This is the lower half of the electronics housing on an exoskeleton's back; it holds the battery. Datum: centre of the tube above, x forward, y left, z up, in mm.

The upper half ends at z −34 with a 2 wall, x −52 to 22, y ±72. It has M3 threads at x −40 and 13.5, y ±58. The pack is 39 × 31 × 125 and weighs 0.25 kg. It lies along y, centred at x −12.5, with its underside at z −70, and leaves to the left, where its end is at y 68 and its pull tab reaches y 83. It has a groove in its top, 13.5 behind its middle.

A bought connector, body 26 × 8, with a flange 30 × 12 and 1.5 thick and two snap ears behind it, meets the pack at y −57, 14 above its underside, and must be free to align. A buzzer sits above x −39.5, y 17.5.

The wearer changes packs by feel, one-handed. A pack put in turned round must not reach the contacts. Splashes; 200 a year.

One printed piece can hold tunnel, latch and connector mount together, so I use PA12 powder with 2 mm outer walls and 1.5 mm for the tunnel's sides and roof.

The latch is a tongue of the floor, 14 mm wide, 2 mm thick and 28 mm long, with a 1.4 mm barb behind the pack. At a modulus of 1,700 MPa, about 5 N on its tip lowers the barb by 1.4 mm. A hood runs out to y 77, 1 mm past the tip, so that a chair can't press it; its flared mouth leads the pack in. A rib in the roof keeps the pack down on the latch.

A second rib, 2 mm wide, fits the pack's groove and stops a pack that is turned round. The connector's opening leaves 0.7 mm all round for it to float.

A lip goes 2.5 mm up inside the upper half. Two drains open downward, where splashes hardly reach. The ten sound holes go square through the slanting rear wall. Once the wearer stoops past 32°, they face upward and splashes could get in, so a waterproof acoustic membrane, 11 × 22 mm, is glued over all ten from inside before the halves are joined. The holes take up 6.3 × 17.7 mm, which leaves 2 mm for glue all round, on a flat face within reach from above. Holes straight down from the buzzer would run into the wall's lower curve, where the tunnel leaves no room to press the membrane's edge on.

CAD program (build123d, mm):

```python
"""Battery bay."""

import functools
import math
from build123d import *

HIP_HEIGHT = 273.6  # above the lower edge of the cuffs
PELVIS_WIDTH = 390  # between the hip shields
SHIELD_T = 2.6
SHIELD_GAP = 1.3
DRIVE_Y = PELVIS_WIDTH / 2 + SHIELD_T + SHIELD_GAP
FRAME_Z = 23
BRIDGE_ANGLE = 156
BRIDGE_SEAM = 64
BRIDGE_LEAD = 14
BRIDGE_DEPTH = 112
LEAD_IN = 1.2
POD_W, POD_EDGE, POD_WALL, POD_FLOOR, POD_FRONT = 144, 7, 2, -72, 22
POD_OUTLINE = [(-6, 25, 14), (-52, -14, 34), (-52, -48, 24), (-37, POD_FLOOR, 10), (POD_FRONT, POD_FLOOR, 10), (POD_FRONT, -12, 10)]  # x, z, radius
SADDLE_R = 18.5
SADDLE_ANGLE = 32
POD_SPLIT, BAY_SCREW_Z, BAY_SCREWS = -34, -46, [(x, y) for x in (-40, 13.5) for y in (-58, 58)]
BAY_LIP_T, BAY_LIP_H, BAY_LIP_PLAY, DRAIN_D, DRAINS_X = 1.2, 2.5, 0.25, 2.5, (-35.3, 12)
BUZZER_AT, SOUND_PITCH = (-22.5, -17.5), 3.8  # on the main board, over the free room behind the pack
MAIN_X = -17
MAIN_Z = -26
PACK_X, PACK_Y, PACK_W, PACK_H, PACK_L, PACK_WALL, PACK_PLAY, PACK_CORNER = -12.5, 5.5, 39, 31, 125, 1.5, 0.4, 4
HOOD_Y = 77
HOOD_WALL = 2
GUIDE_X, GUIDE_W, GUIDE_H, GUIDE_L, GUIDE_PLAY = -13.5, 2, 1.2, 46, 0.6  # the rib that refuses a pack turned round; its groove leaves the cells room to swell
LATCH_W, LATCH_ROOT, LATCH_BARB, LATCH_TIP, LATCH_PLAY, RIB_PLAY = 14, 48, 1.4, 76, 0.5, 0.4
PLUG_W = 26
PLUG_H = 8
PLUG_L = 8
PLUG_Z = 14
PLUG_FLOAT = 0.7
DOCK_T = 3.2
PLUG_FLANGE = 2
PLUG_FLANGE_T = 1.5
UP = (Align.CENTER, Align.CENTER, Align.MIN)
DOWN = (Align.CENTER, Align.CENTER, Align.MAX)


def polar(radius, angle, z=0):
    return Vector(radius * math.cos(math.radians(angle)), radius * math.sin(math.radians(angle)), z)


def along(angle, distance, across=0, z=0):
    """A point on a frame that leaves the hip axis at that angle."""
    return polar(distance, angle, z) + polar(across, angle - 90)


def point(place, *xyz):
    return (place * Pos(*xyz)).position


FLIP = Rot(180, 0, 0)
DRIVE = Location(Plane((0, -DRIVE_Y, HIP_HEIGHT), (1, 0, 0), (0, -1, 0)))
BRIDGE_HALF = DRIVE_Y + FRAME_Z
BRIDGE = DRIVE * Location(Plane(along(BRIDGE_ANGLE, BRIDGE_SEAM, 0, FRAME_Z), polar(1, BRIDGE_ANGLE), (0, 0, -1)))
POD = Pos(point(BRIDGE, BRIDGE_LEAD + BRIDGE_DEPTH, 0, BRIDGE_HALF))
PACK = POD * Pos(PACK_X, PACK_Y, POD_FLOOR + POD_WALL)
MAIN = POD * Pos(MAIN_X, 0, MAIN_Z) * FLIP  # parts and sockets look down into the open housing


@functools.cache
def pod_body(wall=0):
    """The dark housing behind the bridge, with its saddle; with a wall, the room in it."""
    with BuildPart() as body:
        with BuildSketch(Plane.XZ) as outline:
            Polygon([corner[:2] for corner in POD_OUTLINE], align=None)
            for x, z, radius in POD_OUTLINE:
                fillet(outline.vertices().sort_by_distance((x, z))[0], radius)
            if wall:
                offset(amount=-wall)
        extrude(amount=POD_W / 2 - wall, both=True)
        fillet(body.faces().filter_by(Plane.XZ).edges(), POD_EDGE - wall)
        with BuildSketch(Plane.XZ):
            with Locations(polar(30, SADDLE_ANGLE)):
                SlotCenterToCenter(60, 2 * (SADDLE_R + wall), rotation=SADDLE_ANGLE)
        extrude(amount=POD_W, both=True, mode=Mode.SUBTRACT)
    return body.part


def pack_section(grow=0):
    """The pack seen from its end: across, up from its underside."""
    with BuildSketch() as outline:
        with Locations((0, PACK_H / 2)):
            RectangleRounded(PACK_W + 2 * grow, PACK_H + 2 * grow, PACK_CORNER + grow)
    return outline.sketch


def pod_rim(inside):
    """The outline of the housing at its split, so far inside its skin."""
    rear = POD_OUTLINE[1][0]
    with BuildSketch() as rim:
        with Locations(((POD_FRONT + rear) / 2, 0)):
            RectangleRounded(POD_FRONT - rear - 2 * inside, POD_W - 2 * inside, POD_EDGE - inside)
    return rim.sketch


pack, floor, pack_end = POD.inverse() * PACK, POD_FLOOR + POD_WALL, PACK_Y + PACK_L / 2
dock = Plane(pack * Pos(0, -PACK_L / 2 - 0.2, PACK_PLAY) * Rot(90, 0, 0))
mouth, split_plane, lip = dock.offset(dock.origin.Y - HOOD_Y), Plane.XY.offset(POD_SPLIT), POD_WALL + BAY_LIP_PLAY
(rear, high, _), (front, low, _) = POD_OUTLINE[2:4]  # the slanting rear wall
sound = Location(Plane(((rear + front) / 2, point(POD.inverse() * MAIN, *BUZZER_AT).Y, (high + low) / 2), (0, 1, 0), (low - high, 0, rear - front)))
with BuildPart() as inside:
    extrude(dock.offset(DOCK_T) * pack_section(PACK_PLAY + PACK_WALL), -PACK_L - 20)
    with Locations([(x, y, POD_SPLIT) for x, y in BAY_SCREWS]):
        Cylinder(5, 40, align=DOWN)
    add(pod_body(POD_WALL / 2), mode=Mode.INTERSECT)
with BuildPart() as bay:
    add(pod_body())
    add(pod_body(POD_WALL), mode=Mode.SUBTRACT)
    add(inside.part)
    split(bisect_by=split_plane, keep=Keep.BOTTOM)
    extrude(split_plane * (pod_rim(POD_WALL / 2) - pod_rim(lip + BAY_LIP_T)), -BAY_LIP_H)  # a lip goes up inside the housing
    extrude(split_plane * (pod_rim(lip) - pod_rim(lip + BAY_LIP_T)), BAY_LIP_H)
    extrude(mouth * pack_section(PACK_PLAY + HOOD_WALL), 2 * POD_EDGE)  # the hood guards the latch and leads the pack in
    extrude(dock * pack_section(PACK_PLAY), -PACK_L - 20, mode=Mode.SUBTRACT)
    loft([mouth * pack_section(PACK_PLAY + LEAD_IN), mouth.offset(LEAD_IN) * pack_section(PACK_PLAY)], mode=Mode.SUBTRACT)
    with BuildSketch(Plane.YZ.offset(PACK_X)):  # a rib in the roof keeps the pack down on the latch
        with Locations((PACK_Y, floor + PACK_H + 2 * PACK_PLAY)):
            Polygon((0, 0), (10, RIB_PLAY - 2 * PACK_PLAY), (PACK_L / 2 - 6, RIB_PLAY - 2 * PACK_PLAY), (PACK_L / 2, 0), align=None)
    extrude(amount=LATCH_W / 2, both=True)
    with BuildSketch(Plane.XY.offset(floor + PACK_H - GUIDE_H)):
        with Locations((PACK_X + GUIDE_X, pack_end - PACK_WALL - GUIDE_PLAY - GUIDE_L / 2)):
            SlotOverall(GUIDE_L, GUIDE_W, rotation=90)
    extrude(amount=GUIDE_H + 2 * PACK_PLAY)
    with Locations(pack * Pos(0, -PACK_L / 2, PLUG_Z)):  # the plug floats, and its flange bears on the floor of a recess
        Box(PLUG_W + 2 * PLUG_FLOAT, 2 * PLUG_L, PLUG_H + 2 * PLUG_FLOAT, mode=Mode.SUBTRACT)
        Box(PLUG_W + 2 * (PLUG_FLANGE + PLUG_FLOAT), 2 * PLUG_FLANGE_T, PLUG_H + 2 * (PLUG_FLANGE + PLUG_FLOAT), mode=Mode.SUBTRACT)
    with Locations([(x, y, BAY_SCREW_Z) for x, y in BAY_SCREWS]):
        Cylinder(3.1, 40, align=DOWN, mode=Mode.SUBTRACT)
        Hole(1.7)
    with Locations([(x, 0, POD_FLOOR) for x in DRAINS_X]):  # they drain the housing
        Cylinder(DRAIN_D / 2, 3 * POD_WALL, align=UP, mode=Mode.SUBTRACT)
    with Locations(sound), GridLocations(SOUND_PITCH, SOUND_PITCH, 5, 2):  # the buzzer sounds through the slanting wall; a membrane of 11 x 22 is glued over the holes from inside
        Cylinder(DRAIN_D / 2, 3 * POD_WALL, mode=Mode.SUBTRACT)
    with Locations((PACK_X, LATCH_ROOT, floor)):
        Box(LATCH_W + 2, POD_W / 2, 2 * POD_WALL + 2, align=(Align.CENTER, Align.MIN, Align.CENTER), mode=Mode.SUBTRACT)
    with BuildSketch(Plane.YZ.offset(PACK_X)):  # the latch: press its tip down with 5 N and draw the pack out
        Polygon((LATCH_ROOT, POD_FLOOR), (LATCH_TIP, POD_FLOOR), (LATCH_TIP, POD_FLOOR + POD_WALL / 2), (pack_end + 1.6, floor + LATCH_BARB),
                (pack_end + LATCH_PLAY, floor + LATCH_BARB), (pack_end + LATCH_PLAY, floor), (LATCH_ROOT, floor), align=None)
    extrude(amount=LATCH_W / 2, both=True)

result = bay.part
```
